This flat plate is the floor of a small four-wheel robot car. It ties axles, cells and upper deck together. Datum: the car's middle, x forward, y left.

- Four M3 pillars stand on it at (±26, ±28), 4.7 mm across flats.
- A motor bracket hangs under each axle, x = ±55. Footprint 28 mm along x, 71.4 mm along y. M2 screws at 10.5 mm either side of the axle, y = ±29; 2.5 mm dowels, 10.5 mm outboard of the axle at y = ±23, must square it within 0.3 degrees.
- A cell holder hangs below on M3 screws at (±7.7, 0).
- End walls 2.5 mm thick stand at x = ±74, with 5 mm tenons through the plate at y = ±12.
- Four 1.2 mm leads per axle pass down at (±30, 0).
- Wheels turn beyond y = ±44.
- An axle pushes up with 5.3 N; pillars and end wall hold the plate down.
- Indoors, with knocks. 1,000 a year.

Everything here is a flat outline with holes, so I laser-cut it from 2.5 mm acrylic; 1,000 a year needs no tool.

The plate is 155 mm long. Pads 29 x 71.2 mm back up the brackets, and round lugs of 4.5 mm radius carry the pillars. Between lug and pad it narrows to a 26 mm waist, the section to check. The pillars take 5.3 x 19 / 48 = 2.1 N, and 2.1 N x 21 mm over 27 mm³ gives 1.6 MPa, low for acrylic.

Holes are 3.2 mm for the pillars, 3.4 mm for the holder and 2.4 mm for the M2 screws. The dowel holes are 2.7 mm: 0.2 mm of play over 46 mm holds an axle square within 0.25 degrees. Tenon slots are 0.2 mm larger than the tenons each way, for gap-filling cement. The cut plate is annealed before it is cemented, or its laser-cut edges craze. The 8 mm lead holes pass four leads easily. Outline corners are rounded to 2.5 mm, except where the lugs meet the straight middle edges.

The part in CadQuery (millimetres):

```python
"""Lower deck."""

import math
import cadquery as cq

SIDES = (-1, 1)
M3_CLEAR = 3.2
M2_CLEAR = 2.4
AXLE_X = 55  # half the wheelbase
MOTOR_Y = 34  # front of the gearbox
BRACKET_FRONT = 1.6  # lets the M1.6 x 3 screws enter the gearbox by 1.4; it takes 1.5
EAR_X = 10.5
EAR_Y = 29
DOWEL_Y = 23
DOWEL_D = 2.5
DOWEL_PLAY = 0.2
SHEET = 2.5
DECK_END = 77.5  # half the length
NOSE_Y = 18  # half the width of the nose and the end plates
CORNER_R = 2.5
POST_X = 26
POST_Y = 28
POSTS = [(i * POST_X, j * POST_Y) for i in SIDES for j in SIDES]
LOWER_Y = 27.5  # half the width of the lower deck's middle
LUG_R = 4.5
WAIST_Y, WAIST_FROM, WAIST_TO, SHOULDER_Y = 13, 39.5, 47, 21
PAD_Y = MOTOR_Y + BRACKET_FRONT  # motor pads
PAD_HALF, PAD_FROM = 14.5, 24
PAD_ROOT = 20.5
WIRE_HOLE_X, WIRE_HOLE_D = 30, 8
END_X = 74  # middle of each end plate
TENON_Y, TENON_W, TENON_PLAY = 12, 5, 0.2  # set in both decks with gap-filling acrylic cement
CELL_X = 7.7
CSK_CLEAR = 3.4


def corners(body, *places):
    """The body's upright edges at these places."""
    return body.edges("|Z").filter(
        lambda e: any(math.dist((e.Center().x, e.Center().y), place) < 0.01 for place in places)
    )


TENONS = [(i * END_X, j * TENON_Y) for i in SIDES for j in SIDES]
EARS = [(i * EAR_X, j * EAR_Y) for i in SIDES for j in SIDES]  # on a bracket, whose +x points at the car's near end
DOWELS = [(EAR_X, j * DOWEL_Y) for j in SIDES]
BRACKET_HOLES = [(end * (AXLE_X + x), y) for end in (1, -1) for x, y in EARS]
DOWEL_HOLES = [(end * (AXLE_X + x), y) for end in (1, -1) for x, y in DOWELS]

lug, pad_in, pad_out = POST_X + LUG_R, AXLE_X - PAD_HALF, AXLE_X + PAD_HALF
waist = [(lug, SHOULDER_Y), (WAIST_FROM, WAIST_Y), (WAIST_TO, WAIST_Y)]
pad = [(WAIST_TO, PAD_FROM - 2), (pad_in, PAD_FROM + 1), (pad_in, PAD_Y), (pad_out, PAD_Y), (pad_out, PAD_ROOT)]
lug_end = POST_X - math.sqrt(LUG_R**2 - (POST_Y - LOWER_Y) ** 2)  # where the lug meets the deck's side

# one quarter of the deck
outline = cq.Workplane("XY").lineTo(DECK_END, 0)
for x, y in [(DECK_END, NOSE_Y), *pad[::-1], *waist[::-1], (lug, POST_Y)]:
    outline = outline.lineTo(x, y)
quarter = (
    outline.threePointArc((POST_X, POST_Y + LUG_R), (lug_end, LOWER_Y))
    .lineTo(0, LOWER_Y)
    .close()
    .extrude(SHEET)
)
quarter = corners(quarter, *waist, *pad, (DECK_END, NOSE_Y)).fillet(CORNER_R)

deck = quarter.mirror("YZ", union=True).mirror("XZ", union=True)
deck = (
    deck.faces(">Z")
    .workplane(origin=(0, 0, 0))
    .pushPoints(TENONS)
    .rect(SHEET + TENON_PLAY, TENON_W + TENON_PLAY)
    .cutThruAll()
    .pushPoints(POSTS)
    .hole(M3_CLEAR)
    .pushPoints([(CELL_X, 0), (-CELL_X, 0)])
    .hole(CSK_CLEAR)
    .pushPoints([(WIRE_HOLE_X, 0), (-WIRE_HOLE_X, 0)])
    .hole(WIRE_HOLE_D)
    .pushPoints(BRACKET_HOLES)
    .hole(M2_CLEAR)
    .pushPoints(DOWEL_HOLES)
    .hole(DOWEL_D + DOWEL_PLAY)
)

result = deck
```
